Please design the mount for the satellite antenna on the nose of a survey drone, 300 a year, one per aircraft.

The antenna is a cylinder 41 mm across and 38 mm high, weighing 30 g. It has three M3 threads, 6 mm deep, on a 26 mm circle in its foot, and a central connector 8 mm across that reaches 9 mm below the foot. M3 × 6 screws come from below.

The datum is the centre of the foot. The fuselage's crown passes 9 mm above it, so the antenna is partly sunk. The skin is 1.2 mm thick, curves down to both sides and falls toward the nose. It has a round opening of 45.6 mm on the antenna's axis. Your part must close that opening and sit on the skin around it.

Loads are small: 1.4 N in a hard landing, about 1 N of drag, and knocks in handling. It lives outdoors in full sun.

Because the antenna's foot lies below the skin, the mount becomes a cup. Its outside is 45 mm, which drops into the 45.6 mm opening. The bore is 41.6 mm, so the antenna enters with 0.3 mm all round and the wall is 1.7 mm.

The floor is 2 mm thick. An M3 × 6 screw then has 4 mm of thread in the antenna and cannot reach the bottom of its hole. An 11 mm hole in the middle passes the connector and the plug on its cable.

The 0.3 mm gap is open to the sky, and the cup alone does not keep rain out: water that runs into the gap can creep under the antenna's foot and through the floor's holes into the fuselage. So once the antenna is screwed down, a 3 mm bead of neutral-cure silicone is laid all round in the corner between its side and the rim, which is 4.7 mm wide with the flange. To change the antenna, the bead is cut, and a new one is laid afterwards.

A flange of 51 mm lies on the skin and is bonded there. It is 2.5 mm thick, and both its faces follow the fuselage, which falls forward and to the sides. The rim is therefore nowhere level, while the floor stays flat for the antenna.

That curved flange on a flat-floored cup is simple to sinter in PA12 and awkward to machine. Paint protects it from the sun.

The model, in CadQuery:

```python
"""Front collar, drawn in the fuselage's frame.

y runs aft from the nose, and z up from the plane in which the fuselage's two shells meet; the centre of the antenna's foot is at (0, 80, 46).
"""

import math
import cadquery as cq

BOND = 0.1  # glue line
FAR = 400  # a cut that goes right through
M3_HOLE = 3.4
HULL_LENGTH = 1166
HULL_ROWS = (  # y, half width, top, bottom, fullness above, fullness below
    (0, 4, 3, 4, 2, 2),
    (1, 11, 8, 11, 2, 2),
    (4, 21, 15, 21, 2, 2.1),
    (13, 37, 25, 36, 2, 2.2),
    (30, 55, 38, 49, 2, 2.4),
    (60, 72, 50, 58, 2.1, 2.8),
    (115, 85, 62, 66, 2.1, 3.3),
    (200, 93, 75, 76, 2.1, 3.8),
    (300, 97, 86, 82, 2.1, 4),
    (380, 100, 99, 86, 2.1, 4),
    (450, 102, 113, 89, 2.1, 4),
    (520, 104, 114, 92, 2.1, 4),
    (640, 99, 99, 95, 2.1, 4),
    (730, 83, 82, 88, 2.1, 3.8),
    (820, 61, 66, 72, 2.1, 3.4),
    (920, 42, 54, 53, 2.1, 3),
    (1020, 36, 45, 43, 2.1, 2.5),
    (1100, 35, 39, 37, 2, 2.2),
    (HULL_LENGTH + 10, 34, 33, 33, 2, 2),
)
LEAN = 2  # draft of the shells at their parting
ANTENNAS = ((80, 46), (854, 50))  # y, and z of the foot
ANTENNA_D, ANTENNA_HIGH, ANTENNA_PCD, COLLAR_D, COLLAR_FLANGE = 41, 38, 26, 45, 51


def faired(rows, parts):
    """Rows on curves that pass through the given ones without overshoot; each step is cut into parts."""
    steps = [math.hypot(b[0] - a[0], max(abs(v - u) for u, v in zip(a[1:4], b[1:4]))) for a, b in zip(rows, rows[1:])]
    rates = [[(v - u) / h for u, v in zip(a, b)] for a, b, h in zip(rows, rows[1:], steps)]
    slopes = [rates[0], *([2 * p * q / (p + q) if p * q > 0 else 0 for p, q in zip(a, b)] for a, b in zip(rates, rates[1:])), rates[-1]]
    out = []
    for k, h in enumerate(steps):
        for t in (i / parts for i in range(parts)):
            ends = zip(rows[k], rows[k + 1], slopes[k], slopes[k + 1])
            out.append(tuple((1 + 2 * t) * (1 - t) ** 2 * a + t * (1 - t) ** 2 * h * p + t * t * (3 - 2 * t) * b + t * t * (t - 1) * h * q for a, b, p, q in ends))
    return (*out, rows[-1])


def sunk(rows, depth, parts=24):
    """The faired rows of the surface that lies depth under the outer one."""
    fine, out = faired(rows, 24), []
    for k in range(0, len(fine), 24 // parts):
        row, a, b = fine[k], fine[max(k - 1, 0)], fine[min(k + 1, len(fine) - 1)]
        slopes = [(b[i] - a[i]) / (b[0] - a[0]) for i in (1, 2, 3)]
        shift = depth * math.sin(math.atan(sum(slopes) / 3)) if k < len(fine) - 1 else -depth
        out.append((row[0] + shift, *(size + s * shift - depth * math.hypot(1, s) for size, s in zip(row[1:4], slopes)), *row[4:]))
    return tuple(out)


def arch_point(row, side, turn):
    """x and z on the upper (side 1) or lower (-1) half of a section, at a turn from 0 to pi."""
    half, high, power = row[1], row[2 if side > 0 else 3], row[4 if side > 0 else 5]
    rise = abs(math.sin(turn)) ** (2 / power) if 1e-9 < turn < math.pi - 1e-9 else 0
    across = math.copysign(abs(math.cos(turn)) ** (2 / power), math.cos(turn))
    return (half - math.tan(math.radians(LEAN)) * high * rise) * across, side * high * rise


def arch(row, side, spans=16):
    """That half of a section as one curve, from +x to -x."""
    fine = [cq.Vector(x, row[0], z) for x, z in (arch_point(row, side, math.pi * (1 - math.cos(k * math.pi / 400)) / 2) for k in range(401))]
    run = [0]
    for a, b in zip(fine, fine[1:]):
        run.append(run[-1] + (b - a).Length)
    points, i = [fine[0]], 0
    for k in range(1, spans):
        s = run[-1] * k / spans
        while run[i + 1] <= s:
            i += 1
        points.append(fine[i] + (fine[i + 1] - fine[i]) * ((s - run[i]) / (run[i + 1] - run[i])))
    points.append(fine[-1])
    ways = [cq.Vector(-math.tan(math.radians(LEAN)), 0, way * side).normalized() * (run[-1] / spans) for way in (1, -1)]
    return cq.Edge.makeSpline(points, tangents=ways, parameters=list(range(spans + 1)), scale=False)


def half_body(rows, side, depth):
    """The upper or lower half of a fuselage or boom, depth under its outer surface."""
    wires = []
    for row in sunk(rows, depth, 4):
        curve = arch(row, side)
        parting = cq.Edge.makeLine(cq.Vector(-row[1], row[0], 0), cq.Vector(row[1], row[0], 0))
        wires.append(cq.Wire.assembleEdges([curve, parting]))
    return cq.Workplane(obj=cq.Solid.makeLoft(wires))


def antenna_collar(y, foot):
    """A cup for the antenna, with a flange that lies on the skin."""
    place = cq.Workplane("XY", origin=(0, y, foot))
    base = cq.Workplane("XY", origin=(0, y, foot - 2))

    under = half_body(HULL_ROWS, 1, -BOND).cut(place.circle(COLLAR_D / 2).extrude(FAR, both=True))
    return (
        base.circle(COLLAR_FLANGE / 2)
        .extrude(ANTENNA_HIGH + 2)
        .intersect(half_body(HULL_ROWS, 1, -2.6))
        .cut(under)
        .cut(place.circle((ANTENNA_D + 0.6) / 2).extrude(FAR))  # a bead of silicone on the rim closes the gap to rain
        .cut(base.circle(11 / 2).extrude(2))  # for the SMA plug
        .cut(base.polarArray(ANTENNA_PCD / 2, 90, 360, 3).circle(M3_HOLE / 2).extrude(2))
    )


result = antenna_collar(*ANTENNAS[0])
```
